After each squeeze of a rivet tool, something must swing its channel-shaped lever open through 34 degrees, with at least 385 N mm left at the end, yet add no more than 15 N to the squeeze 185 mm from the pivot. From the pivot (x rearward, z up, in mm), it works on a loose nylon sleeve of 15 diameter and 10 length at (5.4, -17.3), between lever walls 12 apart; it bears on the inside of the lever's back, a flat through (26.8, -30.6) that leans 11.2 degrees rearward going down, and on a fixed rib from (12.9, -72) to (14.8, -78), in a central gap about 2.7 wide at its base. The lever can shut 1.7 degrees past its rest position, and we need 50,000 pieces a year.

A torsion spring fits around the sleeve and leaves the space between the handles free. I use 2.2 mm spring steel wire in about 3.5 turns of 20 mm mean diameter. At 2.5 mm pitch the coil is 10.9 mm wide, inside the 12 mm channel.

The rate is about 16.7 N mm per degree. Wound 68 degrees at rest, it gives 1,140 N mm. Bearing on the rib, that turns the lever with about 1,500 N mm, or 8 N at the hand, and about 500 N mm remains at full opening. At the closing stop the bending stress is 1,175 x 32 / (π x 2.2³) = 1,120 MPa, before the correction for the coil's curvature.

The coil's ends lie 4.3 mm off the middle, so the long leg is cranked inward to reach the gap in the rib. The short leg ends in a cross foot that lies flat on the lever's back.

The model, in FreeCAD:

```python
"""Opening spring."""

from math import acos, atan2, cos, degrees, radians, sin, tan

import FreeCAD as App
import Part
from FreeCAD import Vector


def polar(r, angle):
    return Vector(r * cos(radians(angle)), 0, r * sin(radians(angle)))


SHEET, LEVER_W, BEND_R = 2.5, 17, 3.75
WEB = App.Placement(Vector(25.4, 0, -10.5), App.Rotation(Vector(0, 1, 0), -11.2))  # along the lever's back
WIRE, WIRE_R, KNEE, LEG_TIP = 2.2, 4.5, Vector(18.2, 0, -83), Vector(13.5, 0, -103)
COIL = Vector(4, 0, -17.5)
COIL_R = 10
COIL_PITCH = 2.5
COIL_TURNS = 3
CRANK_AT, KNEE_Y = 8, -0.6
FOOT, FOOT_Y = WEB.multVec(Vector(-SHEET - WIRE / 2, 0, -20)), LEVER_W / 2 - SHEET - BEND_R  # the short leg's foot lies across the flat of the lever's back


def spring_legs():
    """The corners of the long leg from its tip, and the corners of the short leg to its foot."""
    long, short = KNEE - COIL, FOOT - COIL
    start = degrees(atan2(long.z, long.x) - acos(COIL_R / long.Length))
    end = degrees(atan2(short.z, short.x) + acos(COIL_R / short.Length))
    wrap = 360 * COIL_TURNS + (start - end) % 360
    half, first, last = COIL_PITCH * wrap / 720, COIL + polar(COIL_R, start), COIL + polar(COIL_R, end)
    legs = ([(LEG_TIP, 0), (KNEE, KNEE_Y), (first + polar(CRANK_AT, start + 90), half), (first, half)],
            [(last, -half), (FOOT, -half), (FOOT, FOOT_Y)])
    return [[Vector(p.x, y, p.z) for p, y in leg] for leg in legs]


def rounded(points, r):
    """The edges of a line through the points, its corners rounded."""
    edges, start = [], points[0]
    for before, corner, after in zip(points, points[1:], points[2:]):
        a, b = (before - corner).normalize(), (after - corner).normalize()
        half = a.getAngle(b) / 2
        first, last = corner + a * (r / tan(half)), corner + b * (r / tan(half))
        middle = corner + (a + b).normalize() * (r / sin(half) - r)
        edges += [Part.LineSegment(start, first).toShape(), Part.Arc(first, middle, last).toShape()]
        start = last
    return edges + [Part.LineSegment(start, points[-1]).toShape()]


long, short = spring_legs()
centre = Vector(COIL.x, long[-1].y, COIL.z)
coil = Part.makeHelix(COIL_PITCH, 2 * centre.y, COIL_R, 0, True)
across, axis = (long[-1] - centre).normalize(), Vector(0, -1, 0)
coil.Placement = App.Placement(centre, App.Rotation(across, axis.cross(across), axis, "ZXY"))
path = Part.Wire(rounded(long, WIRE_R) + coil.Edges + rounded(short, WIRE_R))

profile = Part.Wire(Part.Circle(long[0], long[1] - long[0], WIRE / 2).toShape())
result = path.makePipeShell([profile], True, False)
Part.show(result)
```
